An aluminium piston slides 250 mm at up to 400 mm/s in a honed barrel of 60 mm bore, and needs a bearing surface that carries about 400 N of side load. The piston offers a 54 mm seat, 44 mm long, between a rim and a rubber ring. From the rim, an M4 set screw stands out at 90°, 36 mm along, and a grease nipple must be reached at 180°, 7 mm along. Two 6 mm pins, sunk just below the seat at 30° and 210°, 36 mm along, must be covered so that they can't work out. The leg may warm by 65 K. 360 a year.

Warmth is the difficulty: a plastic ring on aluminium grows faster than its seat and would bind in the bore. I turn the band from acetal tube and slit it last, 3 mm wide. Over 65 K it outgrows the piston by about 179 mm × 87 × 10⁻⁶ × 65 = 1 mm of girth, and the slit takes that up. Only the 2.9 mm wall still thickens, which costs 0.04 mm of the play.

The outside is 59.8 mm, for 0.2 mm of play, cut in the same chucking as the bore. It bears on a 12 mm land at each end, and 400 N on one of them makes 0.6 MPa. Between them it is waisted to 57.4 mm with sloped flanks, to hold grease. A 4.2 mm hole takes the set screw, which keys the band, and an 8 mm hole lets the grease gun through.

The model, in build123d:

```python
"""Guide band. Slit, so that warmth lengthens it and it doesn't bind. It is shut in between the piston's rim and the upper bumper, keyed by the set screw, and covers the pins."""

from build123d import *

NUT_FLANGE_T = 10
GREASE_HOLE = 8
PISTON_SKIRT = NUT_FLANGE_T + 6  # from the piston's end at the rim to the far face of the ball nut's flange, amid which the grease nipple sits
PISTON_L, PISTON_RIM, BAND_SEAT, PISTON_PINS_Z = 48, 4, 54, 40
BARREL_BORE = 60
BAND_D, BAND_L = BARREL_BORE - 0.2, PISTON_L - PISTON_RIM  # in the honed bore
BAND_SLIT = 3  # 65 K of warmth close it by 1; only the band's wall grows, and takes 0.04 of the play
BAND_LAND, BAND_RAMP, BAND_WAIST = 12, 4, 57.4  # it bears at its two ends, and the waist between them holds grease
BAND_STEPS = [(BAND_D, BAND_LAND), ((BAND_D, BAND_WAIST), BAND_LAND + BAND_RAMP), (BAND_WAIST, BAND_L - BAND_LAND - BAND_RAMP), ((BAND_WAIST, BAND_D), BAND_L - BAND_LAND), (BAND_D, BAND_L)], [
    (BAND_SEAT, BAND_L)]


def radial(radius, turn, z):
    """A place on a cylinder, with z pointing outward."""
    return Rot(0, 0, turn) * Pos(radius, 0, z) * Rot(0, 90, 0)


def wall(steps, side, edge=0.5):
    """Corners (diameter, z) of a turned outside (side 1) or bore (side -1). Edges that stand proud are chamfered."""
    points, low = [], 0
    for k, (d, high, *pitch) in enumerate(steps):
        if isinstance(d, tuple):
            points += [(d[0], low), (d[1], high)]
        else:
            ends = []
            for j, z, way, meets in ((k - 1, low, 1, 1), (k + 1, high, -1, 0)):
                other = steps[j][0] if 0 <= j < len(steps) else d - side * 99
                drop = side * (d - (other[meets] if isinstance(other, tuple) else other)) / 2
                size = min(0.8 * pitch[0] if pitch else edge, (high - low) / 3) if drop > 1.3 else 0
                ends.append([(d - 2 * side * size, z), (d, z + way * size)][::way] if size else [(d, z)])
            points += ends[0] + ends[1]
        low = high
    return [p for p, q in zip(points, [None] + points) if p != q]


def turned_walls(steps, edge):
    return wall(steps[0], 1, edge), wall(steps[1], -1, min(edge, 0.5)) if steps[1] else [(0, 0), (0, steps[0][-1][1])]


def turned(steps, edge=0.5):
    """The half section of a turned piece, to revolve about z."""
    outside, inside = turned_walls(steps, edge)
    with BuildSketch(Plane.XZ) as half:
        Polygon(*[(d / 2, z) for d, z in outside + inside[::-1]], align=None)
    return half.sketch


def drilling(holes):
    """Cylinders for holes given as (place, diameter, depth); each goes down its place's z."""
    return [place * Solid.make_cylinder(d / 2, depth + 1, Plane.XY.offset(-depth)) for place, d, depth in holes]


BAND_HOLES = [(radial(BARREL_BORE / 2, turn, z - PISTON_RIM), d, 4) for turn, z, d in ((90, PISTON_PINS_Z, 4.2), (180, PISTON_SKIRT - NUT_FLANGE_T / 2, GREASE_HOLE))]

with BuildPart() as band:
    revolve(turned(BAND_STEPS), Axis.Z)
    Box(BAND_D, BAND_SLIT, BAND_L, align=(Align.MIN, Align.CENTER, Align.MIN), mode=Mode.SUBTRACT)
    add(drilling(BAND_HOLES), mode=Mode.SUBTRACT)

result = band.part
```
